- Holds a wire bundle still inside a drone's hollow arm, so that folding the arm never pulls on the connections beyond.
- The arm is a smooth round tube, 44 mm bore. Datum: its axis.
- The bundle runs along the axis: two 6.5 mm power leads and a 4 mm cable in a braid, about 14 mm across.
- The part goes in from the tube's open end, 315 mm deep, and must stay put with no hole in the tube.
- Water that gets into the tube has to run past it.
- Vibration from the rotor; -10 to 60 °C.
- 8,000 a year.

A rubber plug can grip both the tube and the bundle by its own squeeze, so nothing needs drilling or glue. EPDM stands water and ageing.

It is 44.6 mm across at its middle, 0.3 mm a side over the bore, and slightly smaller at both ends so that it starts easily. The 12 mm hole squeezes the 14 mm bundle.

A solid plug this size would be too stiff to push 315 mm down the tube. So it's a hub and a rim joined by a 4 mm web, 16 mm long overall, and the rim can give. Four grooves in the rim let water past. However the plug is turned, one lies within 45° of the bottom, but at 45° a puddle about 5 mm deep stays behind the rim. So the plug has to go in with one groove straight down.

Both halves are alike about the middle plane, which is where the mould parts, and every face tapers away from it. The plug can go in either way round.

The model, in CadQuery:

```python
"""Cable bung. Grips the harness in the arm tube; water runs out past its flutes."""

import cadquery as cq

TUBE_BORE = 44
BUNG_LENGTH = 16
BUNG_BORE = 12

r, half = TUBE_BORE / 2 + 0.3, BUNG_LENGTH / 2

flutes = cq.Workplane("XY").polarArray(r, 0, 360, 4).circle(3 / 2).extrude(half, taper=-2)

bung = (
    cq.Workplane("XZ")
    .polyline([
        (BUNG_BORE / 2, 0),
        (BUNG_BORE / 2 + 0.2, half),
        (9, half),
        (9.3, 2),
        (r - 3.8, 2),
        (r - 3.5, half),
        (r - 0.4, half),
        (r, 0),
    ])
    .close()
    .revolve(360, (0, 0, 0), (0, 1, 0))
    .cut(flutes)
    .mirror("XY", union=True)
)

result = bung
```
